Two posts of an indoor crane frame are tied together along the runway by a beam, and this part is one half of it; an identical half is welded to its back, on the beam's centre line. The posts' faces are 3,060 mm apart, measured between the 10 mm sleeves that are welded round them; "the post's face" below is the sleeve's. At each end the beam is lowered onto a flat seat that reaches 75 mm to each side of the centre line. The seat has M12 threads 100 and 445 mm from the post's face, 42 mm from the centre line. An 8 mm plate will be welded over each end.

The beam carries no rail. It keeps the frame from swaying when the trolley meets its stops, with 8 kN at 3.4 m height. Shared among four beam ends, that is 6.8 kN m each, half of it for this part. Eight a year.

A channel suits half a beam: its flat back meets its twin, and its flange lies on the seat, where a bolt can be reached from the open side. I take 75 x 200 x 8 mm in S235, so the pair just covers the 150 mm seat.

Under 3.4 kN m one channel, with a section modulus of 152 cm³, sees 22 MPa. Strength is no issue; the 200 mm depth is there to keep the frame stiff.

It is sawn 2,960 mm long, 50 mm short of the post at each end. That leaves room for the end plate and lets the beam drop in from above. Four 13.5 mm holes in the bottom flange, 42 mm from the back, match the seats' threads. They are the only machining.

The part in OpenSCAD (millimetres):

```openscad
// Side beam.

$fn = 96;

CLEAR_12 = 13.5;
STAND_Y = [-710, 2570];
STAND_BOX = [200, 200, 8];
SLEEVE_T = 10;
SLEEVE_W = STAND_BOX[0] + 2 * SLEEVE_T;
BEAM = [75, 200, 8];
BEAM_GAP = 50;
BEAM_GAUGE = 42;
KNEE_BOLTS = [100, 445];
STAND_SPAN = STAND_Y[1] - STAND_Y[0] - SLEEVE_W;
eps = 0.01;

// A channel's section: flange, height, wall. Its back lies on x = 0.
module channel(size) {
    w = size[0];
    h = size[1];
    wall = size[2];
    polygon([
        [0, -h / 2], [w, -h / 2], [w, wall - h / 2], [wall, wall - h / 2],
        [wall, h / 2 - wall], [w, h / 2 - wall], [w, h / 2], [0, h / 2]
    ]);
}

// Half of a beam between sleeves that stand span apart, from the middle of its
// length and height, with holes for the seats' bolts.
module beam_channel(span) {
    difference() {
        rotate([90, 0, 0])
            linear_extrude(height = span - 2 * BEAM_GAP, center = true)
                channel(BEAM);
        for (side = [-1, 1], x = KNEE_BOLTS)
            translate([BEAM_GAUGE, side * (span / 2 - x), -BEAM[1] / 2 - eps])
                cylinder(d = CLEAR_12, h = BEAM[2] + 2 * eps);
    }
}

beam_channel(STAND_SPAN);
```
